- This part pushes a drone arm's latch pin forward and keeps it square, even when a hand pulls at only one end of the pin.
- Datum: the latch pin's axis at rest. The pin is 4 mm thick and about 29 mm long between its end knobs, and lies across the direction of travel.
- A blind bore, 8 mm in diameter and square to the pin, has its mouth 9 mm behind the datum and its floor 31.5 mm behind.
- Travel: 5 mm back, by hand, many times a day.
- A coil spring stands on the bore's floor: 4.6 mm outside, 29 mm free, 4 N at 21.5 mm and 6.6 N at 16.5 mm.
- Ahead, the next obstacle is 11.5 mm from the datum.
- Dust, 0 to 40 °C. Six in each drone, 1,200 a year.

A pull at one end of the pin tries to tilt it, so guided length matters most. The plunger reaches 26 mm behind the pin. At rest 17 mm of it is in the bore, and at full travel it stops 0.5 mm short of the floor.

That leaves too little room behind it for the spring, so the spring goes inside. A cup 5 mm in diameter and 16 mm deep puts the spring's seat 10 mm behind the pin. The spring is then 21.5 mm long at rest and gives its 4 N. The wall round it is 1.45 mm.

Acetal slides on metal with little grease and turns cleanly from rod. The outside is 7.9 mm, 0.1 mm under the bore. The cross hole is reamed to 3.96 mm and grips the 4 mm pin, so pin and plunger move as one. A 4 mm nose ahead of the pin's axis leaves 2 mm of material in front of the hole.

CAD program (OpenSCAD, mm):

```openscad
// Latch plunger.

$fn = 96;

eps = 0.01;

edge = 0.3;
plunger_d = 8;
plunger_play = 0.1;
plunger_eye = 3.96;
plunger_nose = 4;
plunger_tail = 26;
plunger_cup = [5, 16];  // diameter, depth

// Cylinder standing on z = 0, chamfered at both ends
module chamfered_cylinder(r, h, c) {
    rotate_extrude()
        polygon([
            [0, 0], [r - c, 0], [r, c],
            [r, h - c], [r - c, h], [0, h]
        ]);
}

module plunger() {
    difference() {
        translate([0, 0, -plunger_tail])
            chamfered_cylinder((plunger_d - plunger_play) / 2, plunger_tail + plunger_nose, edge);

        translate([0, 0, -plunger_tail - eps])
            cylinder(d = plunger_cup[0], h = plunger_cup[1] + eps);

        rotate([90, 0, 0])
            cylinder(d = plunger_eye, h = plunger_d + 2, center = true);
    }
}

plunger();
```
